- On a toy drone's rotor shaft, it fills the space between the upper bearing and a retaining clip, and turns with the shaft at up to 4,500 rpm.
- Datum: upper face of the bearing, z up the shaft.
- Shaft: 2.98 mm diameter.
- Bearing: 3 × 6 × 2 mm. The inner ring ends at 4.5 mm diameter; the outer ring, which stands still, begins at 4.6 mm.
- Clip: 6 mm across, underside at z = 7.2. The shaft needs 0.15 mm of end play here.
- A fixed cover surrounds it with a 10 mm hole.
- Load: the rotor's own weight, about 12 g, times five in a hard landing: 0.6 N. Lift is taken elsewhere.
- 180,000 a year.

Length follows from the gap: 7.2 less 0.15 mm of play gives 7.05 mm. With 0.6 N to carry, strength does not matter. Squareness and running true at 4,500 rpm do, so it is turned from aluminium bar, with nose and bore cut in one holding.

The bore is 3.1 mm, so it slides over the 2.98 mm shaft. The lower end is a nose 4.2 mm across and 0.5 mm high, which rests on the inner ring alone. The spacer can sit 0.06 mm off the shaft's centre, and the shaft 0.01 mm off the bearing's, so a nose 4.6 mm across would reach up to 0.07 mm over the outer ring and rub on it. At 4.2 mm it reaches at most 2.17 mm from the bearing's centre, within the inner ring's 2.25 mm, and stays 0.13 mm clear of the outer ring.

Above the nose a cone widens to 7 mm, which backs the whole 6 mm clip and leaves 1.5 mm to the cover all round.

The model, in OpenSCAD:

```openscad
// Spacer, with its lower end on z = 0. CLIP_Z and TOWER_TOP, the bearing's upper face, count from a plane 19 mm below that face.

$fn = 96;

CLIP_Z = 26.2;
TOWER_TOP = 19;
END_PLAY = 0.15;  // between bearing and clip, beyond the spacer's length
SPACER_D = 7;
SPACER_BORE = 3.1;
SPACER_NOSE = [0.5, 2];
RING_SEAT = 4.2;
SPACER_LENGTH = CLIP_Z - TOWER_TOP - END_PLAY;

module spacer() {
    rotate_extrude()
        polygon([  // its nose bears on the inner ring only, even when the spacer sits off centre
            [SPACER_BORE / 2, 0],
            [RING_SEAT / 2, 0],
            [RING_SEAT / 2, SPACER_NOSE[0]],
            [SPACER_D / 2, SPACER_NOSE[1]],
            [SPACER_D / 2, SPACER_LENGTH],
            [SPACER_BORE / 2, SPACER_LENGTH]
        ]);
}

spacer();
```
